This door closes a 165 × 250 mm isolator box that is hosed daily with alkaline cleaner, carries the handle and a screwdriver lock, and must open at least 90°; 4,000 are needed a year. From the centre of its front face, a 20 mm cross pin on the switch shaft passes through the middle, interlock pins of 10 and 8.3 mm pass at 13.5 mm right, 10 mm up and at 19 mm right, two 3.5 mm handle screws at (5, 19.5) and (−5, −19.5) mm resist 5 N m, a sealing ring of 24.5 mm inner radius surrounds them all, and a 14 mm lock barrel with flats 12.5 mm apart sits 55 mm left. The 3 mm hinge pins, driven in from above and below, lie 74.5 mm right and 8.5 mm behind the face, in box leaves 24 mm long at 75 mm up and down, with the box's gutter 16 mm behind the face and 7 mm sealing foam on the door's back.

Water must stay out while the handle, lock and interlock all pass through one panel. The door is laser cut from 1 mm 304 stainless, which resists the cleaner, and four folded flanges stiffen it. At 161 × 246 mm it stays 2 mm inside the box's outline all round.

The central hole is 26 mm, almost 3 mm clear of the cross pin. The larger interlock pin's hole overlaps it, so the two share one outline with rounded corners. Every handle opening ends within 23.5 mm of the centre, inside the sealing ring. Each handle screw takes 5,000 / (2 × 20.1) = 124 N, which presses on the sheet with 124 / (3.5 × 1) = 35 MPa. Flats 12.7 mm apart keep the lock from turning.

The hinge flange is 11 mm deep, the others 12.5 mm, so its corner swings 1 mm clear of the gutter instead of 0.3 mm. Its two 26 mm notches clear the box's leaves and stop the door at 100°. Holes of 4 mm in the end flanges let the hinge pins through.

The model, in CadQuery:

```python
"""Door."""

from math import cos, radians, sin
import cadquery as cq

DEPTH = 110
SHEET = 1  # also the inside radius of its bends
FOLD = 2 * SHEET
BODY_D, DOOR_W, DOOR_H, DOOR_D = 94, 161, 246, 12.5
HINGE_X = 74.5
HINGE_Y = 75
DOOR_SWING = 100
LEAF_W = 8
BODY_LEAF = 24
HINGE_FLANGE = 11  # shorter than the others, to swing clear of the gutter
PUNCH_HOLE = 4  # in the door's end flanges, outside the gasket: the hinge pins are driven through these
LEAF_RISE = (DEPTH - BODY_D - SHEET) / 2
LOCK_X = -55
LOCK_D = 19
BARREL_D = 14
BARREL_FLATS = 12.5
TOOL_X = -10
TOOL_Y = 13.5
DOOR_HOLE = 26
BEZEL_SCREWS = [(5, 19.5), (-5, -19.5)]
PLUNGER_X = 19
RELEASE_AT, PADLOCK_AT = (TOOL_Y, -TOOL_X), (PLUNGER_X, 0)  # centres of the 10 mm and the 8.3 mm interlock pin
CONES = {RELEASE_AT: 10, PADLOCK_AT: 8.3}


def folded(plane, across):
    """Section of a sheet with both edges folded down, bent at an inside radius of SHEET."""
    w = across / 2
    return (
        cq.Workplane(plane)
        .moveTo(-w, -DOOR_D)
        .vLineTo(-FOLD)
        .tangentArcPoint((FOLD, FOLD))
        .hLineTo(w - FOLD)
        .tangentArcPoint((FOLD, -FOLD))
        .vLineTo(-DOOR_D)
        .hLineTo(w - SHEET)
        .vLineTo(-FOLD)
        .tangentArcPoint((-SHEET, SHEET))
        .hLineTo(FOLD - w)
        .tangentArcPoint((-SHEET, -SHEET))
        .vLineTo(-DOOR_D)
        .close()
    )


NOTCH_L = BODY_LEAF + 2
NOTCH_Z = SHEET + LEAF_RISE - (LEAF_W / 2 - (DOOR_W / 2 - HINGE_X) * cos(radians(DOOR_SWING))) / sin(radians(DOOR_SWING))
END_FLANGE = DOOR_W - 2 * SHEET - 0.4  # a gap at each corner, which is welded and ground


def door_holes():
    holes = cq.Workplane("XY").circle(DOOR_HOLE / 2).extrude(-SHEET)
    for at, cone in CONES.items():
        holes = holes.union(cq.Workplane("XY").moveTo(*at).circle(cone / 2 + 0.3).extrude(-SHEET))
    middle = cq.Vector(RELEASE_AT[0] / 2, RELEASE_AT[1] / 2, -SHEET / 2)
    holes = holes.edges("|Z").sort(lambda e: (e.Center() - middle).Length)[:2].fillet(SHEET)
    screws = cq.Workplane("XY").pushPoints(BEZEL_SCREWS).circle(1.9).extrude(-SHEET)
    # its flats keep the lock from turning
    flats = cq.Workplane("XY").center(LOCK_X, 0).rect(BARREL_FLATS + 0.2, LOCK_D).extrude(-SHEET)
    barrel = cq.Workplane("XY").center(LOCK_X, 0).circle(BARREL_D / 2 + 0.1).extrude(-SHEET).intersect(flats)
    return holes.union(screws).union(barrel)


door = cq.Workplane("XY")
for plane, across, along, flange in (("XZ", DOOR_W, DOOR_H, DOOR_H), ("YZ", DOOR_H, DOOR_W, END_FLANGE)):
    edge = (across - SHEET) / 2
    sheet = folded(plane, across).extrude(along / 2 - FOLD, both=True)
    # the flanges run on into the corners
    flanges = (
        cq.Workplane(plane)
        .pushPoints([(edge, -(DOOR_D + FOLD) / 2), (-edge, -(DOOR_D + FOLD) / 2)])
        .rect(SHEET, DOOR_D - FOLD)
        .extrude(flange / 2, both=True)
    )
    sheet = sheet.union(flanges)
    door = door.union(sheet) if door.solids().size() else sheet

notches = (
    cq.Workplane("XY", origin=(0, 0, -NOTCH_Z))
    .pushPoints([(DOOR_W / 2, y) for y in (HINGE_Y, -HINGE_Y)])
    .rect(2 * FOLD, NOTCH_L)
    .extrude(NOTCH_Z - DOOR_D)
)
hinge_edge = (
    cq.Workplane("XY", origin=((DOOR_W - SHEET) / 2, 0, -HINGE_FLANGE))
    .rect(SHEET + 0.2, DOOR_H)
    .extrude(HINGE_FLANGE - DOOR_D)
)
punch_holes = (
    cq.Workplane("XZ")
    .center(HINGE_X, -SHEET - LEAF_RISE)
    .circle(PUNCH_HOLE / 2)
    .extrude(DOOR_H, both=True)
)

result = door.cut(notches).cut(hinge_edge).cut(punch_holes).cut(door_holes())
```
